At both ends of every roller and idler in a crawler, a fixed ring must stop the wheel's side thrust and carry the standing half of its face seal. All stations count outward from the thrust face of the wheel's bronze bush, a face from 31 to 45 mm across with two 4 mm oil grooves, which needs 0.3 mm of play. The shaft is 28.05 mm. The floating seal, size 38 × 51 × 20, has its faces at 11.5 mm; its standing housing opens at 13 mm, is 55 mm wide and 9.5 mm deep, and has a 10° ramp behind a 0.3 mm lip. The turning hub ends at 16 mm with a 64 mm mouth, and the next fixed part begins at 26 mm. Side thrust reaches 9 kN. Mud packs around it. The yearly need is 2,880.

One ring does both jobs: a 37 mm nose meets the bush, and a 62 mm body behind it holds the seal. It is turned from C45 bar, and its 28 mm bore is ground so that the press fit on the 28.05 mm shaft holds it without a screw or key.

The nose starts at 0.3 mm and sets the wheel's end play. Its contact ring with the bush runs from about 31 to 36 mm, some 240 mm² without the oil grooves, so 9 kN gives about 37 MPa for a short time.

The seal's recess lies between nose and rim. Its ramp is turned to the seal's own angle, since the rubber ring loads the faces by rolling on it. A 3 mm floor remains behind the recess.

The 62 mm rim enters the hub's mouth by 3 mm with 1 mm of radial gap, a simple labyrinth ahead of the seal. The collar ends at 25.5 mm, just clear of the next part.

The part in build123d (millimetres):

```python
"""Seal collar. Its nose takes the bush's thrust; its recess holds the standing half of the face seal."""

import math
from build123d import *

SEAT = 28
END_PLAY = 0.3
SEAL_D = 55
SEAL_AT = 11.5
SEAL_GAP, SEAL_DEPTH, SEAL_RAMP, SEAL_LIP, SEAL_LIP_W = 3, 9.5, 10, 0.3, 2  # the housing of a 38 x 51 x 20 floating seal
COLLAR_D = 62
COLLAR_NOSE = 37
COLLAR_FROM = SEAL_AT + SEAL_GAP / 2
COLLAR_TO = 25.5


def tan(angle):
    return math.tan(math.radians(angle))


def outline(points, plane=Plane.XY):
    """A closed outline through points; a third number rounds that corner."""
    with BuildSketch(plane) as sketch:
        with BuildLine():
            Polyline(*[p[:2] for p in points], close=True)
        make_face()
        for x, y, r in (p for p in points if len(p) > 2):
            fillet(sketch.vertices().sort_by_distance((x, y, 0))[0], r)
    return sketch.sketch


def half_section(points):
    """Radius and height of a piece that is round about z."""
    return outline(points, Plane.XZ)


def seal_ramp(d, depth):
    return d / 2 - (depth - SEAL_LIP_W) * tan(SEAL_RAMP)


def seal_seat(face, way, d=SEAL_D):
    """One housing of a floating seal whose lapped faces lie at that station: lead-in, retaining lip, and the ramp on which the rubber ring loads the faces."""
    lip = d / 2 - SEAL_LIP
    points = [(d / 2 + 0.2, 0), (lip, 0.6), (lip, 1), (d / 2, SEAL_LIP_W), (seal_ramp(d, SEAL_DEPTH), SEAL_DEPTH, 0.8)]
    return [(r, face + way * (SEAL_GAP / 2 + depth), *corner) for r, depth, *corner in points]


COLLAR_OUTSIDE = [(COLLAR_NOSE / 2 - 0.5, END_PLAY), (COLLAR_NOSE / 2, END_PLAY + 0.5), (COLLAR_NOSE / 2, COLLAR_FROM), (COLLAR_D / 2 - 0.5, COLLAR_FROM), (COLLAR_D / 2, COLLAR_FROM + 0.5), (COLLAR_D / 2, COLLAR_TO - 1), (COLLAR_D / 2 - 1, COLLAR_TO)]
COLLAR_SEAT = seal_seat(SEAL_AT, 1)

with BuildPart() as collar:
    revolve(half_section([(SEAT / 2, END_PLAY + 0.4), (SEAT / 2 + 0.4, END_PLAY), *COLLAR_OUTSIDE, (SEAT / 2, COLLAR_TO)]), Axis.Z)
    revolve(half_section([(COLLAR_NOSE / 2, COLLAR_FROM), *COLLAR_SEAT, (COLLAR_NOSE / 2, COLLAR_FROM + SEAL_DEPTH)]), Axis.Z, mode=Mode.SUBTRACT)

result = collar.part
```
